The job is to drag a 40 mm stirring bar round inside a vessel, through 4 mm of aluminium and the air beneath it. Heights start at the steel disc on which this part lies.

- The disc is Ø39. Through it stands a driving spigot, Ø10 with two flats 8 apart, reaching height 2.5.
- An M4 screw on the axis clamps the part.
- Above this part come a 0.5 mm reflector, a 0.5 mm washer and a 3.1 mm screw head. The hot plate's pocket floor is at 16, and 2 mm must stay free.
- The rotor passes through a Ø50 opening with 2 mm to spare all round.
- The bar needs about 7 N mm in water at 1,400 rpm.
- It runs at about 100 °C and must not weaken for good.
- Low cost, 8,000 a year.

At 100 °C ordinary neodymium grades lose strength for good, and samarium-cobalt costs too much. Hard ferrite stands the heat and is cheap. It is pressed to shape, sintered and magnetised last, with two poles on the upper face to match the bar's two ends.

The height available is 16 − 2 − 4.1 = 9.9 mm. I take 9, which leaves room for scatter in the stack. The diameter is 39, the same as the steel disc, so both poles lie fully over it.

Ferrite is brittle and can't be tapped. A plain Ø4.6 hole passes the screw, and the drive comes from a flatted recess in the underside, 0.4 mm larger than the spigot. The recess is 2.8 deep for 2.5 of spigot, so the magnet rests on the disc. The recess is left as sintered, and 0.15 would be too little for that: at the usual ±2%, Ø10.15 can come out at 9.95 and 8.15 across the flats at 7.99, and the magnet then won't go over the spigot. With 0.4 the recess is Ø10.4 and 8.4 across the flats, which leaves at least 0.19 and 0.23 of play. The outer edges are chamfered 0.4 against chipping.

Estimated torque is 9 N mm cold and 7.6 over a hot plate, still to be tested.

CAD program (build123d, mm):

```python
"""Magnet."""

from build123d import *

SPIGOT_D, SPIGOT_AF, SPIGOT_H = 10, 8, 5.5  # centres and drives yoke and magnet
MAGNET_D = 39
MAGNET_T = 9
YOKE_T = 3
UP = (Align.CENTER, Align.CENTER, Align.MIN)


def spigot(play=0.0):
    with BuildSketch() as section:
        Circle((SPIGOT_D + play) / 2)
        Rectangle(2 * SPIGOT_D, SPIGOT_AF + play, mode=Mode.INTERSECT)
    return section.sketch


with BuildPart() as magnet:  # two poles on its upper face
    Cylinder(MAGNET_D / 2, MAGNET_T, align=UP)
    Hole(2.3)
    chamfer(magnet.edges().filter_by(GeomType.CIRCLE), 0.4)
    extrude(spigot(0.4), SPIGOT_H - YOKE_T + 0.3, mode=Mode.SUBTRACT)  # goes over the spigot even when sintered 2% small

result = magnet.part
```
